This is the clockwise propeller, seen from above, of a four-rotor toy. It must lift 0.34 N at 6,200 rpm for about 4 mN m, and 0.5 N at 7,500 rpm.

Heights are from the shoulder of the stem it sits on:
- The stem carries a square key, 3.1 mm across flats and 2.6 mm high, tapered by 0.6° a side.
- A 1.4 x 6 mm screw with a 2.7 mm head comes from above into the stem's middle.
- The motor's cover reaches up to −11.5 mm, within 20 mm of the axis.
- The next rotor's axis is 144 mm away, with a propeller of the same diameter. Keep 20 mm between them.
- Nothing may stand higher than +7 mm.

It will hit furniture and be replaced by parents with a screwdriver. Make 200,000 a year.

Blades that hit furniture should bend and recover, so this is a polypropylene injection moulding. Two blades, 120 mm across, leave 24 mm to the next rotor.

The chord is widest, 19.5 mm, at a radius of 20 mm and narrows to 4.6 mm at the tip. The blade angle falls from 29 degrees there to 13 at the tip, which keeps the pitch near 90 mm over the outer half, where most of the lift arises. The blade thins from 1.7 mm at the root to 0.9 mm. Its lowest trailing edge passes 6.7 mm above the motor's cover.

The hub is 6.4 mm across and 6 mm high. Its square socket is 0.04 mm larger than the key on each side and 0.3 mm deeper, so the hub seats on the shoulder. The key takes the torque. The screw's head is sunk into the hub, on 1.9 mm of plastic, and takes the lift.

The part in CadQuery (millimetres):

```python
"""Propeller B. Heights are above the floor the toy stands on; the stem's shoulder, the brief's zero, is at z = 63."""

import math
import cadquery as cq

CLEARANCE = 1.7
HEAD_ROOM = 3.1
HUB_Z = 63
HUB_D = 6.4
HUB_TOP = 69
DRIVE_KEYS, KEY_HIGH, HUB_SEAT = {1: (6, 3.4), -1: (4, 3.1)}, 2.6, 67.8
BLADE = [(2, 2.1, 4.6, 67.2, 28, 1.7), (9, 3.2, 9, 67.6, 29, 1.3), (20, 4.2, 19.5, 68, 29, 1.1), (33, 4.4, 15.6, 68, 23, 1),
         (46, 4.2, 11.8, 67.8, 18, 0.9), (56.5, 3.8, 8.6, 67.5, 14, 0.9), (60, 1.9, 4.6, 67.1, 13, 0.9)]
BLADE_EDGE, CAMBER = 0.7, 0.05


def drive_key(hand, play=0.0):
    sides, across = DRIVE_KEYS[hand]
    corners = (across + 2 * play) / math.cos(math.pi / sides)
    return cq.Workplane("XY", origin=(0, 0, HUB_Z)).polygon(sides, corners)


def camber_line(row, hand, f):
    """The point (y, z) at the fraction f of a section's chord. hand: 1 turns anticlockwise, seen from above."""
    _, lead, chord, z, angle, _ = row
    a = math.radians(angle)
    return (hand * (lead - f * chord * math.cos(a)),
            z - f * chord * math.sin(a) + 4 * CAMBER * chord * f * (1 - f))


def section(row, hand):
    (ny, nz), (my, mz), (ty, tz) = (camber_line(row, hand, f) for f in (0, 0.5, 1))
    edge, belly = BLADE_EDGE / 2, row[5] / 2 / math.cos(math.radians(row[4]))
    return (
        cq.Workplane("YZ", origin=(row[0], 0, 0))
        .moveTo(ny, nz + edge)
        .threePointArc((my, mz + belly), (ty, tz + edge))
        .lineTo(ty, tz - edge)
        .threePointArc((my, mz - belly), (ny, nz - edge))
        .close()
        .val()
    )


hand = -1

blade = cq.Workplane(obj=cq.Solid.makeLoft([section(row, hand) for row in BLADE], True))

hub = cq.Workplane("XY", origin=(0, 0, HUB_Z)).circle(HUB_D / 2).extrude(HUB_TOP - HUB_Z)
key = drive_key(hand, 0.04).extrude(KEY_HIGH + 0.3, taper=0.6)
bore = cq.Workplane("XY", origin=(0, 0, HUB_Z)).circle(CLEARANCE / 2).extrude(HUB_TOP - HUB_Z)
head = cq.Workplane("XY", origin=(0, 0, HUB_SEAT)).circle(HEAD_ROOM / 2).extrude(HUB_TOP - HUB_SEAT, taper=-2)

result = (
    hub
    .union(blade)
    .union(blade.rotate((0, 0, 0), (0, 0, 1), 180))
    .cut(key)
    .cut(bore)
    .cut(head)
)
```
